Eight cables and hoses, up to 8 mm thick, rise through the middle of a hollow swing drive. They need a lining that turns with the column, keeps them off the gears and holds the grease in. The bundle needs 40 mm.

Heights run from the shoulder in the column's steel collar, zero, positive upward. Above it is a recess 61 mm wide and 4 mm deep. Below it the collar has a 52 mm bore down to −42. From −42 to −132 the lining passes reducer and gear bores of 54 mm; some of these turn at up to 1,100 rpm.

A standard 50 × 65 × 8 lip seal sits still from −135 to −143. It is fitted, and later replaced, from below over the lining's end. The column swings 340° at up to 200°/s, all day. The only load is seal friction. Yearly need: 200.

The seal decides the material. Its lip rubs one short band all day, so the tube is C45, induction-hardened and plunge-ground there. The 50 mm track runs from −127 to −150, past the seal on both sides. Below it, a 5 mm taper down to 46.4 mm lets a new seal slide on without cutting its lip.

The bore is 44 mm, which leaves a 3 mm wall under the track. Through the gears the outside is 51.5 mm, 1.25 mm clear all round.

In the collar the tube is 51.97 mm in the 52 mm bore, over 34 mm. That gap suits retaining compound, and seal friction is all that it must hold. A flange of 60 × 4 mm lies on the shoulder, squares the tube and fills the recess to its rim. The bore is rounded off with small chamfers at both ends, where the cables pass.

It is turned from thick tube, so little is bored away.

The part in CadQuery (millimetres):

```python
"""Cable tube, upright, with the collar's shoulder at z = 810. It turns with the column and keeps the cables off the gears. Its flange squares it in the collar, and the lip seal
runs on its hardened and ground end, which has the lead-in of DIN 3760."""

import cadquery as cq

OUTPUT_Z = 768
CASE_Z = 667
SEAL_W = 8
SEAL_Z = CASE_Z
SEAL_SHOULDER = (58, 2)
GEAR_BEARING_Z = SEAL_Z + SEAL_W + SEAL_SHOULDER[1]
TUBE_D, TUBE_SEAT, TUBE_BORE, TUBE_Z, TUBE_FLANGE = 50, 52, 44, 655, 60
SEAL_TRACK = [(TUBE_D - 3.6, TUBE_Z), (TUBE_D, TUBE_Z + 5), (TUBE_D, GEAR_BEARING_Z + 6)]
COLLAR_Z = (763, 810)
SPIGOT = 4


def turned(profile):
    """The profile of (diameter, height) points, revolved about z."""
    return (
        cq.Workplane("XZ")
        .polyline([(d / 2, z) for d, z in profile])
        .close()
        .revolve(360, (0, 0), (0, 1))
    )


low, top, bonded = COLLAR_Z[1], COLLAR_Z[1] + SPIGOT, TUBE_SEAT - 0.03
result = turned([
    (TUBE_BORE + 1, TUBE_Z), *SEAL_TRACK,
    (TUBE_SEAT - 0.5, SEAL_TRACK[-1][1]), (TUBE_SEAT - 0.5, OUTPUT_Z + 4),
    (bonded, OUTPUT_Z + 8), (bonded, low),
    (TUBE_FLANGE, low), (TUBE_FLANGE, top),
    (TUBE_BORE + 2, top), (TUBE_BORE, top - 1), (TUBE_BORE, TUBE_Z + 0.5),
])
```
